Design the bearing bush for the main joints of a heavy hydraulic arm, 160 a year. A hardened pin of 69.88 mm turns in it. It is pressed flush into the end of a steel sleeve with an 85 mm H7 bore; two bushes share each sleeve, and the shorter sleeve is 199 mm long. Grease is pumped into the room left between them. The joint swings through up to 120° at up to about 60° a second. With lift and swing cylinders at relief pressure together, one bush sees about 450 kN. Rock dust and wash water reach the joint, and worn bushes are changed in the field.

Pressure picks the material. With a length of 70 mm, less a 6 mm grease groove, 450 kN makes 450,000 / (70 × 64) = 100 MPa. That is too much for plain bronze in grit, so I use 16MnCr5, case-hardened for a hard running face over a tough core.

Two lengths of 70 mm leave 59 mm of grease room in the shorter sleeve. The wall is 7.5 mm. The outside is ground 0.08 mm over the 85 mm seat for the press fit, and its inner end tapers over 2 mm so that it starts straight and doesn't scrape the seat.

A groove 1 mm deep runs round the middle of the bore and spreads grease where the load would squeeze it out. Both ends of the bore are chamfered 1 mm for the pin. The bush is turned, hardened, then ground, since hardening moves it.

The part in OpenSCAD (millimetres):

```openscad
/* Bush 70. */

$fn = 180;

TIGHT = 0.08;
BUSH = [[50, 62, 60], [60, 75, 60], [70, 85, 70], [90, 100, 80]];  // bore, seat and length

d = 70;

size = BUSH[search(d, BUSH)[0]];
seat = size[1];
length = size[2];
r = (seat + TIGHT) / 2;

bore_chamfer = 1;
top_chamfer = 0.5;
lead = [0.8, 2];  // radial, axial
groove_width = 6;
groove_depth = 1;

// Half the section of the bush, from (radius, z)
module half() {
    low = -length / 2 - groove_width / 2;
    high = -length / 2 + groove_width / 2;
    polygon([
        [d / 2, -length + bore_chamfer],
        [d / 2 + bore_chamfer, -length],
        [r - lead[0], -length],
        [r, -length + lead[1]],
        [r, -top_chamfer],
        [r - top_chamfer, 0],
        [d / 2 + bore_chamfer, 0],
        [d / 2, -bore_chamfer],
        // groove in the bore, from the top down
        [d / 2, high],
        [d / 2 + groove_depth, high],
        [d / 2 + groove_depth, low],
        [d / 2, low]
    ]);
}

rotate_extrude() half();
```
